Middle gear of a servo train, mounted over a fixed support that stands in its way. All heights are from the underside of its teeth, on its own axis.
- Driven 4:1 by a 12-tooth pinion, module 0.3, 20 degrees, shift +0.35, at 9.0 mm centres, with teeth from -0.6 to 1.6 mm.
- The support: a round hood of 6.8 mm diameter, its centre 0.45 mm off the axis, up to 0.9 mm; then a 3.4 mm boss on the axis up to 2.3 mm. The hood may not touch. The boss is the gear's lower stop: the gear floats 0.2 mm down to it, and 0.1 mm up.
- It carries a 12-tooth, module 0.3 pinion (shift +0.35), turned down to 3.9 mm where it is held, with its lower end at 2.5 mm.
- Another pinion, 6.3 mm across, turns 9.0 mm away above 1.7 mm; a wheel sweeps over from 5.2 mm.
- Torque at stall 0.084 N m, reversing, greased.
- Yearly need: 100,000.

The teeth have to sit beside the hood while the pinion sits above it, so the wheel becomes a hat. Its crown is 9.8 mm across and 4.5 mm high, hollowed to 8.2 mm for the lower 2.5 mm. The hood reaches 3.85 mm from the axis, which leaves 0.25 mm, and the crown's wall is 0.8 mm.

The 48 teeth carry 0.084 / 0.0072 = 12 N. On a 1.2 mm face that is about 100 MPa, within what brass C360 takes, and this brass cuts fast. The hat is turned and bored from bar in one holding, so hollow and outside run true to each other; then it is broached and hobbed.

The top is 2.0 mm thick, to give the pinion's spline length in the softer metal. The broached bore follows the 12 tooth flanks and presses on their tips by 0.04 mm on the diameter. The crown ends 0.7 mm below the wheel overhead.

The model, in build123d:

```python
"""Wheel 2. A hat that covers the hood."""

import math
from build123d import *

STAGES = ((0.3, 10, 53), (0.3, 12, 48), (0.3, 12, 48), (0.4, 13, 42))
PRESSURE_ANGLE, SHIFT = 20, 0.35  # pinions are shifted out, wheels in
BACKLASH = (0.03, 0.03, 0.025, 0.02)  # off each tooth, by stage; with the pins' play the output rocks by 0.9 degrees
WHEEL_2_T = 1.2
HAT_D, HAT_BORE, HAT_H, HAT_T, HAT_CHAMFER = 9.8, 8.2, 4.5, 2.0, 0.3
STUB_D = {1: 3.9, 2: 3.9, 3: 5.6}  # the pinions' teeth, turned down, are the splines in their wheels
WHEEL_BORE = {1: 3.2, 2: 3.2, 3: 4.9}  # the hardened wheel stands clear of its pinion's root fillets
STUB_PRESS = {1: 0.04, 2: 0.04, 3: 0.02}  # interference on a diameter; the hardened wheel takes less than the brass ones
UP = (Align.CENTER, Align.CENTER, Align.MIN)


def level(z):
    return Plane.XY.offset(z)


def edges_at(shape, z):
    return shape.edges().filter_by(lambda e: abs(e.bounding_box().min.Z - z) < 1e-3 and abs(e.bounding_box().max.Z - z) < 1e-3)


def polar(radius, degrees):
    return radius * math.cos(math.radians(degrees)), radius * math.sin(math.radians(degrees))


def pinion_of(stage):
    module, teeth, _ = STAGES[stage]
    return module, teeth, SHIFT, BACKLASH[stage]


def wheel_of(stage):
    module, _, teeth = STAGES[stage]
    return module, teeth, -SHIFT, BACKLASH[stage]


def tip_d(module, teeth, shift, _):
    return module * (teeth + 2 + 2 * shift)


def root_d(module, teeth, shift, _):
    return module * (teeth - 2.5 + 2 * shift)


def half_tooth(module, teeth, shift, backlash, radius):
    """Degrees from the middle of a tooth to its involute flank, at that radius."""
    pressure = math.radians(PRESSURE_ANGLE)
    thickness = module * (math.pi / 2 + 2 * shift * math.tan(pressure)) - backlash
    there = math.acos(min(module * teeth / 2 * math.cos(pressure) / radius, 1))
    return math.degrees(thickness / (module * teeth) + math.tan(pressure) - pressure - math.tan(there) + there)


def gear_outline(gear, z=0.0):
    """Spur teeth, the first on +X."""
    module, teeth = gear[:2]
    root, tip, pitch = root_d(*gear) / 2, tip_d(*gear) / 2, 360 / teeth
    start = max(module * teeth / 2 * math.cos(math.radians(PRESSURE_ANGLE)), root)
    radii = (start, (start + tip) / 2, tip)
    edges = []
    for k in range(teeth):
        flanks = [[polar(r, k * pitch + side * half_tooth(*gear, r)) for r in radii] for side in (-1, 1)]
        foot = half_tooth(*gear, start)
        edges += [Edge.make_three_point_arc(*flank) for flank in flanks]
        edges.append(Edge.make_three_point_arc(flanks[0][-1], polar(tip, k * pitch), flanks[1][-1]))
        edges.append(Edge.make_three_point_arc(polar(root, k * pitch + foot), polar(root, (k + 0.5) * pitch), polar(root, (k + 1) * pitch - foot)))
        if start > root:
            edges += [Edge.make_line(polar(root, k * pitch + side * foot), polar(start, k * pitch + side * foot)) for side in (-1, 1)]
    with BuildSketch(level(z)) as outline:
        add(Face(Wire(edges)))
    return outline.sketch


def spline_bore(number):
    """The broached bore that takes the stub of that pinion. It follows the flanks, and presses on the turned tips."""
    gear = pinion_of(number)
    inner, outer, pitch = WHEEL_BORE[number] / 2, (STUB_D[number] - STUB_PRESS[number]) / 2, 360 / gear[1]
    with BuildSketch() as bore:
        with BuildLine():
            for k in range(gear[1]):
                flanks = [[polar(r, k * pitch + side * half_tooth(*gear, r)) for r in (inner, (inner + outer) / 2, outer)] for side in (-1, 1)]
                ThreePointArc(*flanks[0])
                ThreePointArc(flanks[0][-1], polar(outer, k * pitch), flanks[1][-1])
                ThreePointArc(*flanks[1])
                Line(flanks[1][0], polar(inner, (k + 1) * pitch - half_tooth(*gear, inner)))
        make_face()
    return bore.sketch


with BuildPart() as part:
    extrude(gear_outline(wheel_of(1)), WHEEL_2_T)
    Cylinder(HAT_D / 2, HAT_H, align=UP)
    chamfer(edges_at(part, HAT_H), HAT_CHAMFER)
    Cylinder(HAT_BORE / 2, HAT_H - HAT_T, align=UP, mode=Mode.SUBTRACT)
    extrude(spline_bore(2), HAT_H, mode=Mode.SUBTRACT)

result = part.part
```
